Rollers in a forklift mast carry load on their rims but must not rub with their sides. So each roller's axle has a small slider in its nose that takes the side thrust on the neighbouring steel web.

- It lies loose in a 25 mm round pocket in the axle. Its seat is 11.5 mm from the web; 0.5 mm of that is to remain as play.
- The pocket's mouth is 2.2 mm from the web. The slider must not be able to fall out.
- On some axles a 12 mm screw supports it from behind and sets the play.
- Thrust up to 2.9 kN; the web slides past at 60 mm/s, greased.
- The web is structural steel and must not be scored.
- Eight per truck, which makes 1,200 a year.

The slider should wear before the mast does, so it is phosphor bronze. A plain disc suits a round pocket and can be turned and parted off from bar in one chucking.

Its length is 11.5 - 0.5 = 11 mm. About 9.3 mm of that stays in the pocket, and the gap to the web is only 0.5 mm, so it is captive without a clip or glue. The diameter is 24.94 mm: 0.06 mm of clearance lets it move when the screw behind it is turned, but not tip.

The running edge has a 1 mm chamfer, so that it rides over the grease and does not scrape it off; the back edge has 0.5 mm. This leaves a face 22.9 mm across, or 413 mm². At 2.9 kN that is 7 MPa, low for greased bronze at 60 mm/s.

The part in CadQuery (millimetres):

```python
"""Thrust pad."""

import cadquery as cq

THRUST_D = 25
THRUST_L = 11

r = THRUST_D / 2 - 0.03
result = (
    cq.Workplane("XZ")
    .polyline([(0, 0), (r - 0.5, 0), (r, 0.5), (r, THRUST_L - 1), (r - 1, THRUST_L), (0, THRUST_L)])
    .close()
    .revolve(360, (0, 0), (0, 1))
)
```
